- Task: leads magnetic flux along the side of a pump, from the magnets at one end to those at the other, and comes off for hot bakes.
- Datum: centre of the inner face.
- Magnets: two poles touch the inner face, each 100 mm long and 150 mm high, centred 151.6 mm to either side. About 3.2 mWb passes between them.
- Pegs: four, 8 mm across and 4.8 mm long, on 170 x 160 mm, with 12 mm shoulders that seat the plate and carry its weight.
- Stud: M6 in the centre, reaching 11.8 mm beyond the inner face. Nut and washer together are 6.8 mm high and may not stand proud.
- End covers wrap the edges: stay within 410 x 205 mm.
- Needs some way to grip it for removal.
- Room air, baked to 250 °C.
- 400 a year.

Flux sets the thickness. The plate is 203 mm high, and its narrowest section is at the centre, where the nut's recess is cut. With 12 mm of S235 that section keeps 2,260 mm², so 3.2 mWb gives 1.4 T. A 10 mm plate would reach about 1.7 T there and begin to saturate. Mild steel carries flux well and is cheap.

The blank is laser cut to 408.5 x 203 mm, which covers both poles and fits inside the covers. An 18 mm recess, 8 mm deep, hides nut and washer and leaves 4 mm to clamp. Its 8 mm hole clears the M6 stud.

Four blind holes, 9 mm across and 6 mm deep, drop over the pegs. They are loose by 1 mm so that a heavy plate goes on easily, and blind so that the outside stays plain. Four tapped M5 holes on 306 x 140 mm take handles. The outer edges have a 0.5 mm chamfer, and heat-resistant paint keeps off rust.

CAD program (CadQuery, mm):

```python
"""Side plate."""

import cadquery as cq

M5 = 5
M6_CLEAR = 8
DRILL_POINT = 0.3
EDGE = 0.5
SIDE_L, SIDE_H, SIDE_T, SIDE_R = 408.5, 203, 12, 2
RECESS_D, RECESS_DEPTH, JIG_PATTERN = 18, 8, (306, 140)
PEG_HOLE = 9
PEG_DEPTH = 6
PEG_PATTERN = (170, 160)


def plate(width, length, t, r=0):
    part = cq.Workplane("XY").box(width, length, t, centered=(True, True, False))
    return part.edges("|Z").fillet(r) if r else part


def turned(*profile):
    """A solid about z from its corners: (diameter, height)."""
    return (
        cq.Workplane("XZ")
        .polyline([(d / 2, z) for d, z in profile])
        .close()
        .revolve(360, (0, 0, 0), (0, 1, 0))
    )


peg_hole = turned((0, 0), (PEG_HOLE, 0), (PEG_HOLE, PEG_DEPTH), (0, PEG_DEPTH + DRILL_POINT * PEG_HOLE)).val()
peg_holes = cq.Workplane("XY").rarray(*PEG_PATTERN, 2, 2).eachpoint(lambda loc: peg_hole.moved(loc))

result = (
    plate(SIDE_L, SIDE_H, SIDE_T, SIDE_R)
    .faces(">Z")
    .chamfer(EDGE)
    .cut(peg_holes)
    .faces(">Z")
    .workplane(origin=(0, 0, SIDE_T))
    .cboreHole(M6_CLEAR, RECESS_D, RECESS_DEPTH)
    .rarray(*JIG_PATTERN, 2, 2)  # for handles; the plate goes on before the magnets, and comes off after them
    .hole(M5)
)
```
